The silver-plated terminal of a vacuum interrupter needs protection from scratches and dirt between the factory and its installation in a circuit breaker. Distances count from the terminal's end face.

- **Terminal:** a round copper post, 30 mm across, with a 0.5 mm chamfer at its end. A steel cap surrounds its foot, 17.5 mm behind the face.
- **Flats:** two, 27 mm apart, from 3.5 to 15.5 mm behind the face.
- **Face to protect:** the ring from the chamfer in to the 17 mm mouth of a central M16 thread.
- **Bolt:** an M16 bolt is screwed in for shipping with the cover in place. The underside of its head stays 31 mm in front of the face.
- **Handling:** goes on and comes off by hand, without tools, and mustn't fall off in transport.
- **Service:** removed before the tube is energised.
- **Volume:** 6,000 a year.

A soft cap that holds by its own stretch needs no fastener and can't scratch silver. I mould it in TPE, which suits 6,000 a year and strips off a plain core.

The bore is 29.4 mm at the floor, 0.6 mm under the post, so the rubber stretches by 0.6 / 29.4 = 2%. It grips the full round of the post in front of the flats. A draft of 0.6° opens the bore to about 29.8 mm at the mouth, still slightly tight on the 30 mm post.

It is 17 mm deep. That covers the post and its flats, and ends 0.5 mm short of the steel cap, so the floor can seat on the terminal's face.

The floor has a 17 mm hole. The M16 bolt passes with 0.5 mm to spare all round, while the whole silvered ring stays covered. Wall and floor are both 0.9 mm, so the moulding cools evenly. It is parted and gated at its mouth, which keeps the gate mark away from the protected face.

CAD program (CadQuery, mm):

```python
"""Terminal cover. Soft, and stretched over the terminal to guard its face until the tube is installed."""

from math import radians, tan
import cadquery as cq

DRAFT = 0.6  # degrees on the mouldings
TERMINAL_D = 30
COVER_T, COVER_DEPTH, COVER_R = 0.9, 17, 0.5
COVER_HOLE, COVER_GRIP = 17, 0.6

floor_r = (TERMINAL_D - COVER_GRIP) / 2
mouth_r = floor_r + COVER_DEPTH * tan(radians(DRAFT))

cavity = (
    cq.Workplane("XZ")
    .polyline([(0, 0), (floor_r, 0), (mouth_r, -COVER_DEPTH), (0, -COVER_DEPTH)])
    .close()
    .revolve(360, (0, 0), (0, 1))
    .edges(">Z")
    .fillet(COVER_R)
)

cover = (
    cq.Workplane("XZ")
    .polyline([(0, -COVER_DEPTH), (mouth_r + COVER_T, -COVER_DEPTH),
               (floor_r + COVER_T, COVER_T), (0, COVER_T)])
    .close()
    .revolve(360, (0, 0), (0, 1))
    .edges(">Z")
    .fillet(COVER_R + COVER_T)
    .cut(cavity)
    .faces(">Z")
    .workplane(origin=(0, 0, COVER_T))
    .hole(COVER_HOLE)
)

result = cover
```
